- Closes the front of a dry, drum-shaped underwater hull and bears 2 bar from outside.
- Sits on the flat front face of an aluminium ring with a bore of 740 mm. The heads of the ring's screws begin at 780 mm diameter and must stay reachable.
- The joint to the ring is permanent and watertight.
- A foam plate lies across the front, 116 mm from the ring's face.
- The robot needs buoyancy: the closure should add at least 22 litres and weigh no more than 8 kg.
- Borated water; two a year.

A flat lid bends under pressure, while a shallow spherical cap is mainly compressed. With an inside radius of 720 mm and a wall of 4.76 mm, 2 bar makes 0.2 x 720 / (2 x 4.76) = 15 MPa.

Buckling matters more. The ideal value, 1.21 E (t/R)², is about 37 bar. Real caps may keep only a fifth of that, or 7 bar, which still leaves room over 2 bar.

The mouth is 760 mm inside and 765 mm outside, so it lands on the ring and stays 7 mm clear of the screw heads. The cap rises 108 mm inside and 113 mm outside, under the foam plate. It encloses 25 litres and weighs 6.3 kg.

I have it spun from a round blank of 5052-H32, which forms and welds well; spinning needs only a simple former. The edge is trimmed square to the wall. On the flat ring that leaves a 4 mm opening on the outside, which takes the weld.

The model, in CadQuery:

```python
"""Dome. Spun with its crown at the origin and its mouth up."""

import math
import cadquery as cq

PLATE_5 = 4.76
DOME_R, DOME_BASE, DOME_T = 720, 380, PLATE_5

sweep_angle = math.asin(DOME_BASE / DOME_R)


def arc_point(radius, angle):
    """Point on an arc about the dome's centre, at an angle from the crown."""
    return (radius * math.sin(angle), DOME_R - radius * math.cos(angle))


outside_r = DOME_R + DOME_T

result = (
    cq.Workplane("XZ")
    .moveTo(0, 0)
    .threePointArc(arc_point(DOME_R, sweep_angle / 2), arc_point(DOME_R, sweep_angle))
    .lineTo(*arc_point(outside_r, sweep_angle))
    .threePointArc(arc_point(outside_r, sweep_angle / 2), (0, -DOME_T))
    .close()
    .revolve(360, (0, 0, 0), (0, 1, 0))
)
```
